On top of a robot base's rear tower, a sliding stop block runs in an open track and must be kept in and covered. The same part carries the bracket of a gauge that sets the robot's zero, so it must come back to the same place after service. With the datum at the middle of the tower's top and x toward the robot's axis, the tower has M8 threads at x = ±18, y = ±131 and 10 mm dowels at x = 0, y = ±131; the block's top stays 0.3 mm below that face and its nose reaches x = 86. The bracket's 44 mm wide foot ends at x = 83.5, with M6 screws at x = 49.5, y = ±11 and 5 mm dowels at x = 61.5, y = ±15, and a ring turns past at x = 111. A box 256 mm wide is screwed to the tower's rear face, left as cast at x = -31, and rises 40 mm above its top.

A flat plate does all of this. It is laser-cut from 6 mm S235, 119 by 286 mm, and runs from x = -28 to x = 91. So it covers the block's nose, carries the whole bracket foot and stays 20 mm clear of the ring. The underside is plain and holds the block down in its track. The rear edge stops 3 mm short of the box. Flush with the tower, at x = -31, it would have no gap: the laser's tolerance and the coating would hold the box off the tower, and the raw rear face may lie another 2 mm nearer the dowels. At worst 1 mm is left for the laser and the coating, with 5 mm of steel still round the rear screw holes.

Screws in 9 mm holes would let the plate shift, so two dowels place it. One stands in a reamed hole. The other stands in a slot 0.02 mm wider than the dowel and 1 mm longer, drawn out toward the first. The plate cannot turn, yet small errors in the distance between the holes do no harm.

The bracket's two M6 threads are tapped straight into the 6 mm plate. Its dowel holes are reamed through plate and bracket together. Tumbling takes off the laser's burr, and powder coating keeps out rust. The dowel holes, the slot and the threads are plugged before coating, as a coat of nearly 0.1 mm would close them to dowels and screws.

CAD program (FreeCAD, mm):

```python
"""Stop cover."""

import FreeCAD as App
import Part
from FreeCAD import Vector

DOWEL_D, GAUGE_DOWEL_D = 10, 5
SLOT_FIT, SLOT_PLAY = 0.02, 1  # the room of a dowel across and along its slot
CLEAR = {3: 3.4, 4: 4.5, 5: 5.5, 6: 6.6, 8: 9, 10: 11, 12: 13.5, 16: 17.5, 20: 22, 24: 25}
Z = Vector(0, 0, 1)


def grid(a, b, x=0, y=0):
    return [(x + a / 2, y - b / 2), (x + a / 2, y + b / 2), (x - a / 2, y + b / 2), (x - a / 2, y - b / 2)]


R1_D = 486
GAUGE_REACH = 28
GAUGE_GAP = 1.5
NOTCH_HEAD = 4
GAUGE_RISE = NOTCH_HEAD + GAUGE_GAP + GAUGE_REACH  # from a notch pin's seat to its gauge's
TOWER_WIDTH = 290
STOP_X = -354  # the dragged stop that lets A1 pass half a turn
COVER_SCREWS = grid(36, TOWER_WIDTH - 28)
DOWEL_Y = (TOWER_WIDTH - 28) / 2
SIDES = (1, -1)

BRACKET = 6
LENGTH, WIDTH, CORNER_R, CENTRE_X = 119, TOWER_WIDTH - 4, 14, 31.5  # its rear edge stops 3 mm short of the box on the tower's raw rear face
A1_NOTCH_R = R1_D / 2 - 1
GAUGE_BRACKET_THICKNESS = 5
GAUGE_BRACKET_X = GAUGE_BRACKET_THICKNESS - A1_NOTCH_R - GAUGE_RISE
BRACKET_CORNER = GAUGE_BRACKET_X - STOP_X


def slot(x, y):
    """A dowel's hole, drawn out along Y: it grips the dowel across, and forgives its distance from the other fits."""
    r, half = (DOWEL_D + SLOT_FIT) / 2, SLOT_PLAY / 2
    a, b = Vector(x + r, y - half, -1), Vector(x + r, y + half, -1)
    c, d = Vector(x - r, y + half, -1), Vector(x - r, y - half, -1)
    outline = Part.Wire([
        Part.LineSegment(a, b).toShape(),
        Part.Arc(b, Vector(x, y + half + r, -1), c).toShape(),
        Part.LineSegment(c, d).toShape(),
        Part.Arc(d, Vector(x, y - half - r, -1), a).toShape(),
    ])
    return Part.Face(outline).extrude(Z * (BRACKET + 2))


holes = [(x, y, CLEAR[8]) for x, y in COVER_SCREWS]
holes += [(0, DOWEL_Y, DOWEL_D)]
holes += [(BRACKET_CORNER - 22, side * 15, GAUGE_DOWEL_D) for side in SIDES]  # bracket dowels
holes += [(BRACKET_CORNER - 34, side * 11, 6) for side in SIDES]  # bracket

plate = Part.makeBox(LENGTH, WIDTH, BRACKET, Vector(CENTRE_X - LENGTH / 2, -WIDTH / 2, 0))
plate = plate.makeFillet(CORNER_R, [e for e in plate.Edges if e.BoundBox.ZLength > BRACKET / 2])

cutters = [Part.makeCylinder(d / 2, BRACKET + 2, Vector(x, y, -1)) for x, y, d in holes]
cutters.append(slot(0, -DOWEL_Y))

result = plate.cut(cutters)
Part.show(result)
```
